- Four of these stand on a lift table's base plate and receive a kit frame lowered from above by hoist.
- Frame: round holes of 31 mm in flat feet; it may arrive 10 mm off centre.
- Its feet must rest at least 25 mm above the base plate, to clear a 12 mm bar that lies there and the screw heads on it, which stand 10 mm higher.
- Load: a frame of 200 kg, so 0.5 kN on each cone, or 1 kN if it rocks on two. Knocks while it is lowered.
- Base plate: 20 mm aluminium, with two M6 threads 80 mm apart for each cone, reached only from above.
- Room: 130 mm in diameter, 60 mm high.
- 480 a year, indoors.

The feet scrape over this piece every time a frame comes down, so it is C45 steel, turned from a sawn slug and blackened.

From the top, a cone widens from 8 to 30 mm. Its small tip enters a 31 mm hole from 11 mm aside. Below it, 14 mm of straight 30 mm spigot holds the frame with 0.5 mm of play each way. A shoulder at 25 mm carries the feet. One at 16 mm would be 9 mm too low: it would clear the bar, but not its screw heads, which reach 22 mm. The spigot ends at 39 mm and the tip at 51 mm, which fits the 60 mm of room. Even 1 kN on that ring, 52 mm across outside, is under 1 MPa.

The base is a 110 mm flange, 12 mm thick. It spreads side knocks over the soft plate and leaves room for two countersunk M6 screws outside the shoulder. Their heads lie 13 mm below the resting feet, so a frame never sits on these two screws.

CAD program (FreeCAD, mm):

```python
"""Locating cone."""

import FreeCAD as App
import Part
from FreeCAD import Vector

CLEAR = {3: 3.4, 4: 4.5, 5: 5.5, 6: 6.6, 8: 9, 10: 11, 12: 13.5, 16: 17.5}
CONE_D = 110
CONE_SCREWS = 80
BOTH = (-1, 1)


def turned(profile):
    """A round body from its (radius, z) outline."""
    points = [Vector(r, 0, z) for r, z in profile]
    face = Part.Face(Part.makePolygon(points + points[:1]))
    return face.revolve(Vector(0, 0, 0), Vector(0, 0, 1), 360)


def sunk_hole(d, position, depth):
    down = Vector(0, 0, -1)
    sink_r = 1.12 * d
    hole = Part.makeCylinder(CLEAR[d] / 2, depth, position, down)
    sink = Part.makeCone(sink_r, 0, sink_r, position, down)  # 90 degrees
    return hole.fuse(sink)


# The shoulder at 25 holds the feet above the bar's screw heads, which reach 22.
CONE_PROFILE = [(4, 51), (15, 39), (15, 25), (26, 25), (30, 21), (30, 12), (CONE_D / 2 - 2, 12), (CONE_D / 2, 10), (CONE_D / 2, 0)]

cone = turned([(0, 51), *CONE_PROFILE, (0, 0)])
for s in BOTH:
    cone = cone.cut(sunk_hole(6, Vector(s * CONE_SCREWS / 2, 0, 12), 13))

result = cone
Part.show(result)
```
